Design the corner piece that holds a crossbar's end on a post in a screwed door portal; four per frame make 2,400 a year. Measured from the corner where the post's seat meets the shelf's outer face, the post has M6 threads 22 and 62 mm along, and the crossbar has them 32 and 58 mm out, all in pairs 45 mm apart. Sliding doors load the worst corner with 450 N down, and their forward hang adds up to 34 N m of twist about the crossbar's length, less what the portal's cladding takes. A sideways push on the portal pulls crossbar and post apart with 765 N. On the lower crossbar the part beside the post stands inside the bar, in a space 76 mm wide that ends 82 mm from the shelf's outer face. The bar drops over it by a notch in its underside, 68 mm wide and reaching 11.7 mm out from the post's seat. It must conduct to earth through its screws.

One bent angle does the job: a shelf of 70 mm under the crossbar and a leg of 74 mm against the post. At 66 mm wide it stands in the crossbar's notch with 1 mm to spare on each side.

The thickness comes from the doors. With all 450 N on the outer shelf screws, the leg sees 450 × 56 = 25 N m. Across its two 7 mm holes, 52 × 4² / 6 = 139 mm³ gives 182 MPa in S235. A 3 mm leg would pass 300 MPa and yield. The sideways pull gives less, 765 × 20 = 15 N m. The twist brings the shelf close to yield if the cladding gives no help, so the corner needs a load test.

It is laser cut, bent at a 4 mm inside radius, tumbled and powder coated, with bare pads masked under the screws for the earth bond. Clearance holes of 7 mm let the portal be squared before tightening.

The part in OpenSCAD (millimetres):

```openscad
// Connection bracket.

$fn = 96;

GAUGE = [-22.5, 22.5];  // two rows of fixings on a tube's face
CLEAR = [[4, 4.5], [6, 7], [8, 9]];
JOINT_T = 4;
JOINT_W = 66;
SHELF = 70;
JOINT_LEG = 74;
SHELF_ROWS = [32, 58];  // screws in the shelf, from the heel
JOINT_ROWS = [22, 62];  // screws in the leg, from the heel
CORNER = 4;

function grid(xs, ys) = [for (x = xs, y = ys) [x, y]];

JOINT_LEG_HOLES = grid(GAUGE, JOINT_ROWS);
JOINT_FOOT_HOLES = grid(SHELF_ROWS, GAUGE);
t = JOINT_T;
width = JOINT_W;
leg = JOINT_LEG;
foot = SHELF;
corner = CORNER;
leg_holes = JOINT_LEG_HOLES;
foot_holes = JOINT_FOOT_HOLES;
foot_d = lookup(6, CLEAR);
leg_d = lookup(6, CLEAR);
eps = 0.01;

// quarter bend about [2 * t, 2 * t], from angle a to angle b
function bend(r, a, b, n = $fn / 4) = [
    for (i = [0 : n])
        let (angle = a + (b - a) * i / n)
            [2 * t + r * cos(angle), 2 * t + r * sin(angle)]
];

module sheet() {
    rotate([90, 0, 0])
        linear_extrude(width, center = true)
            polygon(concat(
                [[foot, 0], [foot, t]],
                bend(t, 270, 180),
                [[t, leg], [0, leg]],
                bend(2 * t, 180, 270)
            ));
}

// what rounding takes off the two corners at the end of a plate, the end at y = length
module corner_waste(length) {
    for (side = [0, 1])
        mirror([side, 0])
            translate([width / 2 - corner, length - corner])
                difference() {
                    square(corner + eps);
                    circle(corner);
                }
}

module holes(places, d) {
    for (p = places)
        translate(p)
            circle(d = d);
}

difference() {
    sheet();

    // leg
    rotate([90, 0, 90])
        translate([0, 0, -eps])
            linear_extrude(t + 2 * eps) {
                corner_waste(leg);
                holes(leg_holes, leg_d);
            }

    // foot
    translate([0, 0, -eps])
        linear_extrude(t + 2 * eps) {
            rotate(-90)
                corner_waste(foot);
            holes(foot_holes, foot_d);
        }
}
```
